Two parallel plates, 18 mm apart inside, hold the spring drive of a walking aid's hip joint, and this is the one nearer the body. From the hip axis, with x toward the spring's far end and y up, it seats a 16 mm bearing at the origin, clinches standoffs with 7.1 mm shanks at (24.7, -18.8), (1.7, 24.9) and (25.6, 11.4), which need 8 mm to any edge, and takes a 2.75 mm dowel at (44, 9). The spring's line passes 5.5 under the axis and rises 3.1 degrees. Along it an 8 mm slider works from 11.5 to 35.5, an 18 mm spring from 25 to 74, and a 4.45 mm trunnion sits at 80.6. Posts 9.5 across stand at (16, 22), (36, 24), (64, 14.3) and (46, -17). The plate carries 234 N along the line and up to 145 N sideways from the slider. Yearly need: 40,000, half for each side of the body.

Everything here lies in one plane, so this is a blanking job: 2 mm aluminium 5052-H32, pierced and blanked. A flat plate can be turned over, and one part serves both sides of the body.

The slider's slot is 8.2 mm wide. Its sides are shaved, since a pierced edge is too rough to slide on, and the plate is anodised. The bearing seat is reamed to 15.99 for a press fit, with 3.4 mm left between it and the slot.

An 18 mm spring just fills the 18 mm gap. I therefore run the slot on as a 6.6 mm window, so the coils have no plate to rub on and clear its edges by more than 0.5 mm.

The outline wraps the holes like a belt and hollows in round two of the posts. It is narrowest at the trunnion's 4.6 mm hole, with 2.2 mm on each side: 234 N over 8.8 mm² is 27 MPa.

The part in FreeCAD (millimetres):

```python
"""Inner plate."""

import math
import FreeCAD as App
import Part
from FreeCAD import Vector

HIP_BACK, HIP_FORWARD = 36, 150  # flexion, from the thigh square to the belt: the thigh's angle plus the belt's pitch
POD_DROOP = 28
POD_TIP = 103
COVER_SCREWS = [(16, 22), (36, 24), (64, 14.3), (46, -17)]
WELL_D = 6.2
SPRING_OFFSET = 5.5  # the spring's line runs from the knob to this far under the hip axis, so in walking the cam hardly pushes the slider sideways
PLATE_T = 2
PLATE_HUB = 13
PLATE_TAIL = 4.5
SPRING_WINDOW = 6.6
CLINCH_EAR = 8
SPACER_RADII, SPACER_D, THIRD_SPACER = (31, 25, 28), 7.1, 24  # rear stop, front stop, third; clinch standoff M4
DOWEL_AT = (44, 9)
DOWEL_D = 3
BEARING_SEAT = 15.99  # M7
CAM_RISE = [(64, 0), (30, 7.5), (6, 8.8), (-18, 6.5), (-30, 5.5), (-42, 0)]  # an even torque at toe-off, whether the belt is level or pitched
CAM_BRAKE = [(114, 0), (120, 8.5), (HIP_FORWARD, 13.5)]  # the spring takes back the work of a leg that is let go
ROLLER_HOME = 15.5
GUIDE_W = 8
GUIDE_PLAY = 0.2
GUIDE_NOSE = 4
SLIDER_FACE = 9.5
OVERTRAVEL = 0.3
SPRING_FREE = 49.5
SEAT_T = 2
SEAT_POCKET = 2.8
PRELOAD, LEVEL_STEP = 2.2, 1.6  # medium; weak and strong lie two turns either way
ADJUSTER_HEAD_H = 3
BLOCK_D = 9
TRUNNION_HOLE = 4.6
BUFFER_D = 13
REAR_BUFFER_D = 10
ARM_W = 12
ARM_LEAN = 22
ROOT_LEAD = 10
ARM_BEARING = -90 - ARM_LEAN
ROOT_BEARING = ARM_BEARING - ROOT_LEAD
ROOT_IN_POD = POD_DROOP + ROOT_BEARING
BUFFER_LEADS = [math.degrees(math.asin((ARM_W + d) / 2 / r)) for d, r in zip((REAR_BUFFER_D, BUFFER_D), SPACER_RADII)]
SPACER_ANGLES = [ROOT_IN_POD + HIP_BACK + BUFFER_LEADS[0], ROOT_IN_POD - HIP_FORWARD - BUFFER_LEADS[1], THIRD_SPACER]
LINE_TILT = math.degrees(math.asin(SPRING_OFFSET / POD_TIP))
LINE = App.Placement(Vector(0, 0, 0), App.Rotation(Vector(0, 0, 1), LINE_TILT)) * App.Placement(Vector(0, -SPRING_OFFSET, 0), App.Rotation())  # in the pod: x along the spring
SEAT_X = ROLLER_HOME + SLIDER_FACE + SPRING_FREE - PRELOAD
HEAD_X = SEAT_X + SEAT_T - SEAT_POCKET + ADJUSTER_HEAD_H
BLOCK_X = HEAD_X + LEVEL_STEP + BLOCK_D / 2


def polar(radius, angle):
    return Vector(radius * math.cos(math.radians(angle)), radius * math.sin(math.radians(angle)), 0)


def on_line(x, y=0.0):
    point = LINE.multVec(Vector(x, y, 0))
    return point.x, point.y


def cam_lift(flexion):
    """How far the roller stands out from its place on the dwell."""
    lift = 0
    for rows in (CAM_RISE, CAM_BRAKE):
        for (start, first), (end, last) in zip(rows, rows[1:]):
            share = min(max((flexion - start) / (end - start), 0), 1)
            lift += math.radians(abs(end - start)) * share * (first + (last - first) * share / 2)
    return lift


SPACERS = [polar(r, a) for r, a in zip(SPACER_RADII, SPACER_ANGLES)]
CAM_LIFT = cam_lift(-HIP_BACK)


def rounded(points):
    """A closed outline through corners (x, y, radius)."""
    corners, bends = [Vector(x, y, 0) for x, y, _ in points], []
    for k, (x, y, radius) in enumerate(points):
        here = corners[k]
        back, on = (corners[k - 1] - here).normalize(), (corners[(k + 1) % len(points)] - here).normalize()
        half = back.getAngle(on) / 2
        reach = radius / math.tan(half)
        bends.append((here + back * reach, here + (back + on).normalize() * (radius / math.sin(half) - radius), here + on * reach, radius))
    edges = []
    for a, b in zip(bends, bends[1:] + bends[:1]):
        if a[3]:
            edges.append(Part.Arc(*a[:3]).toShape())
        edges.append(Part.LineSegment(a[2], b[0]).toShape())
    return Part.Face(Part.Wire(edges))


def belted(wheels):
    """The outline of a belt laid anticlockwise round wheels (x, y, radius); a negative radius lies outside it."""
    runs = []
    for (x0, y0, r0), (x1, y1, r1) in zip(wheels, wheels[1:] + wheels[:1]):
        normal = math.degrees(math.atan2(y1 - y0, x1 - x0) - math.acos((r0 - r1) / math.hypot(x1 - x0, y1 - y0)))
        runs.append((Vector(x0, y0, 0) + polar(r0, normal), Vector(x1, y1, 0) + polar(r1, normal), normal))
    edges = []
    for (x, y, r), a, b in zip(wheels[1:] + wheels[:1], runs, runs[1:] + runs[:1]):
        turn = (b[2] - a[2]) % 360 - (360 if r < 0 else 0)
        middle = Vector(x, y, 0) + polar(r, a[2] + turn / 2)
        edges += [Part.LineSegment(a[0], a[1]).toShape(), Part.Arc(a[1], middle, b[0]).toShape()]
    return Part.Face(Part.Wire(edges))


def both_halves(points):
    return points + [(x, -y, r) for x, y, r in reversed(points)]


def thick(face):
    return face.translated(Vector(0, 0, -PLATE_T / 2)).extrude(Vector(0, 0, PLATE_T))


def hole(x, y, diameter):
    return Part.makeCylinder(diameter / 2, 2 * PLATE_T, Vector(x, y, -PLATE_T))


GUIDE_SLOT = (ROLLER_HOME - GUIDE_NOSE - OVERTRAVEL, ROLLER_HOME + CAM_LIFT + SLIDER_FACE + OVERTRAVEL, (GUIDE_W + GUIDE_PLAY) / 2)
shaving = 0.0
spacer_hole = SPACER_D
ear = CLINCH_EAR

rear, front, third = [(s.x, s.y, ear) for s in SPACERS]
start, end, guide = GUIDE_SLOT
window_end = SEAT_X + LEVEL_STEP + 1
slot = [(start, guide - shaving, 1), (end, guide - shaving, 0.4), (end + 2, SPRING_WINDOW / 2, 0), (window_end, SPRING_WINDOW / 2, 2)]
upper_well, *_, lower_well = [(*at, -WELL_D / 2 - 2.3) for at in COVER_SCREWS]

plate = thick(belted([(0, 0, PLATE_HUB), rear, lower_well, (*on_line(window_end - 3), SPRING_WINDOW / 2 + 1.5 * PLATE_T), (*on_line(BLOCK_X), PLATE_TAIL), third, upper_well, front]))
plate = plate.cut(thick(rounded(both_halves(slot))).transformed(LINE.toMatrix()))
holes = [hole(0, 0, BEARING_SEAT)]
holes += [hole(s.x, s.y, spacer_hole) for s in SPACERS]
holes.append(hole(*DOWEL_AT, DOWEL_D))
holes.append(hole(*on_line(BLOCK_X), TRUNNION_HOLE))
plate = plate.cut(holes)

result = plate
Part.show(result)
```
